This is the lower of two plates, 27 mm apart, that hold a quadcopter's four arms. 2,000 a year, used outdoors. Datum: frame centre, nose toward -y, mm.

- On each diagonal: M3 screws from below at 47.5 and 59; an M3 screw from above at 98 that must find a thread here. Two 2.7 mm pilots at 66, 7.5 to each side.
- M3 posts at (±19, -89), (±19, 109), (±10, 127).
- Landing gear: M3 screws from above at (±13, ±51.5).
- Controller: 30.5 mm square at the centre, M3 screws from below, thread needed.
- Transmitter centred at (0, 77): 20 and 25.5 mm squares (M2), 30.5 mm (M3).
- Two upright 2 mm plates at x = ±12, with 6.5 mm tabs centred at y = -81.5 and -62.5.
- Each arm pulls with 162 N in the plate's plane at its 98 mm screw. Each landing foot pushes up with 37 N.
- Low cost matters more than the last gram.

The second plate 27 mm away turns the arms' bending into pull in this one, so thin, cheap sheet will do: 2 mm phenolic laminate, routed. The ears are 24 mm wide. Across the outer hole the mean stress is 162 / (19.75 × 2) = 4.1 MPa.

Laminate this thin holds no thread. The outer arm screws and the controller get broaching nuts, pressed into 4.25 mm holes so that each screw pulls its nut's head against the plate. The other M3 holes are 3.2 mm and the pilots' holes 2.8 mm.

The tab slots are 2.2 mm wide, and their round ends locate the tabs' corners, so the router need not cut square ones. A 15 mm centre hole, two 10 x 24 mm lead slots and further windows open up the middle and tail. No inside corner is under 0.8 mm in radius, so a 1.5 mm cutter reaches them all.

The model, in CadQuery:

```python
"""Bottom plate."""

import math
import cadquery as cq

ARM_ANGLES = (45, 135, 225, 315)
PLATE_T = 2
INNER_R, MIDDLE_R, OUTER_R = 47.5, 59, 98  # screw stations along each arm
NOSE_POST, TAIL_POST, END_POST = (19, -89), (19, 109), (10, 127)
M3_CLEAR = 3.2
M2_CLEAR = 2.2
WAIST, SHOULDER_Y, NOSE_HALF, TAIL_HALF = 48, 65, 25.5, 24.5
EAR_R, EAR_HALF, EAR_STEP_R, EAR_ROOT_HALF = 105.5, 12, 75.5, 14.5
CORNER = 1  # default inside radius of a routed opening
TAIL = [(TAIL_HALF, SHOULDER_Y, 5), (TAIL_HALF, 106, 10), (17, 134, 1), (14.5, 134, 1), (12.5, 131, 2)]
PRONG_TIP = [(22.5, -95, 1.5), (NOSE_HALF, -92, 1.5), (NOSE_HALF, -SHOULDER_Y, 5)]
BOTTOM_NOSE = [(10.5, -89, 1.5), (14, -95, 1.5)] + PRONG_TIP
BOTTOM_TAIL_WINDOW = [(10, 113, CORNER), (8, 123, 1.5)]
WING_SLOT = [(2.5, 74, CORNER), (5.5, 74, CORNER), (9, 96, 3), (14, 99.5, CORNER), (14, 104.5, CORNER), (2.5, 99, 2)]
BLADE_SLOT = [(2.5, 41.5, 1.5), (8.5, 34.5, 0.8), (5.5, 57, CORNER), (2.5, 57, CORNER)]
LEAD_SLOT = (23.5, 0, 10, 24, 2)
CENTRE_HOLE = 15
TIE_HOLE = 2.8
TIE_AT = (43.5, 15)
FLANK_AT = (66, 7.5)
STACK = 30.5  # 30.5 x 30.5 M3 flight controller stack; its screws come from below and draw the nuts down on the plate
PRESS_NUT_HOLE = 4.25
RADIO_Y, RADIO_SQUARES = 77, ((20, M2_CLEAR), (25.5, M2_CLEAR), (30.5, M3_CLEAR))  # the three standard video transmitter patterns
GEAR_SCREW_X = 13
ARCH_Y = 51.5
CHEEK_X = 12
CAMERA_Y = -82
TAB_L = 6.5
TAB_PLAY = 0.2
TAB_SLOT_W = PLATE_T + TAB_PLAY
TAB_SLOT_RUN = TAB_L + TAB_PLAY - math.sqrt(TAB_SLOT_W ** 2 - PLATE_T ** 2)  # the slot's round ends locate the tab's corners
BOTTOM_TABS = (0.5, 19.5)


def outline(corners):
    """A closed wire through corners (x, y, radius), each rounded by its radius."""
    points = [cq.Vector(x, y) for x, y, _ in corners]
    path = cq.Workplane("XY")
    for k, (_, _, radius) in enumerate(corners):
        here = points[k]
        back, on = (points[k - 1] - here).normalized(), (points[(k + 1) % len(points)] - here).normalized()
        half = back.getAngle(on) / 2
        run = radius / math.tan(half)
        start, end = here + back * run, here + on * run
        crest = here + (back + on).normalized() * (radius / math.sin(half) - radius)
        path = path.lineTo(start.x, start.y) if k else path.moveTo(start.x, start.y)
        path = path.threePointArc((crest.x, crest.y), (end.x, end.y))
    return path.close()


def flipped(corners, sx=-1, sy=1):
    return [(sx * x, sy * y, r) for x, y, r in corners]


def symmetric(half):
    return half + flipped(half)[::-1]


def slot(x, y, width, length, radius=CORNER):
    return [(x + a * width / 2, y + b * length / 2, radius) for a, b in ((-1, -1), (1, -1), (1, 1), (-1, 1))]


def pair(x, y):
    return [(-x, y), (x, y)]


def square(x, y, centre=0):
    return pair(x, centre - y) + pair(x, centre + y)


def on_arm(along, across=0, angle=45):
    a = math.radians(angle)
    return along * math.cos(a) - across * math.sin(a), along * math.sin(a) + across * math.cos(a)


def stations(*radii):
    return [on_arm(r, 0, a) for r in radii for a in ARM_ANGLES]


POSTS = pair(*NOSE_POST) + pair(*TAIL_POST) + pair(*END_POST)
PLATE_SCREWS = stations(INNER_R, MIDDLE_R) + POSTS
EAR_SCREWS = stations(OUTER_R)
GEAR_SCREWS = square(GEAR_SCREW_X, ARCH_Y)
STACK_NUTS = square(STACK / 2, STACK / 2)
TIE_HOLES = square(*TIE_AT) + [on_arm(FLANK_AT[0], s * FLANK_AT[1], a) for a in ARM_ANGLES for s in (-1, 1)]
BOTTOM_HOLES = {M3_CLEAR: PLATE_SCREWS + GEAR_SCREWS, TIE_HOLE: TIE_HOLES, PRESS_NUT_HOLE: STACK_NUTS + EAR_SCREWS}
for _side, _d in RADIO_SQUARES:
    BOTTOM_HOLES[_d] = BOTTOM_HOLES.get(_d, []) + square(_side / 2, _side / 2, RADIO_Y)


def plate_outline(nose):
    """Both main plates share the waist, the four ears and the tail."""
    diagonal = math.sqrt(2)
    ear = [(WAIST, WAIST - EAR_ROOT_HALF * diagonal, 4), (*on_arm(EAR_STEP_R, -EAR_ROOT_HALF), 2), (*on_arm(EAR_STEP_R + 2.5, -EAR_HALF), 2),
           (*on_arm(EAR_R, -EAR_HALF), 2), (*on_arm(EAR_R, EAR_HALF), 2), (SHOULDER_Y - EAR_HALF * diagonal, SHOULDER_Y, 6)]
    return outline(symmetric(nose + flipped(ear, 1, -1)[::-1] + ear + TAIL))


def tab_slots(centres):
    return [place for c in centres for place in pair(CHEEK_X, CAMERA_Y + c)]


plate = plate_outline(BOTTOM_NOSE).extrude(PLATE_T)
for corners in (WING_SLOT, BLADE_SLOT, slot(*LEAD_SLOT)):
    plate = plate.cut(outline(corners).extrude(PLATE_T)).cut(outline(flipped(corners)).extrude(PLATE_T))
plate = plate.cut(outline(symmetric(BOTTOM_TAIL_WINDOW)).extrude(PLATE_T))
plate = plate.cut(cq.Workplane("XY").circle(CENTRE_HOLE / 2).extrude(PLATE_T))
plate = plate.cut(
    cq.Workplane("XY")
    .pushPoints(tab_slots(BOTTOM_TABS))
    .slot2D(TAB_SLOT_RUN + TAB_SLOT_W, TAB_SLOT_W, 90)
    .extrude(PLATE_T)
)
for d, places in BOTTOM_HOLES.items():
    plate = plate.cut(cq.Workplane("XY").pushPoints(places).circle(d / 2).extrude(PLATE_T))

result = plate
```
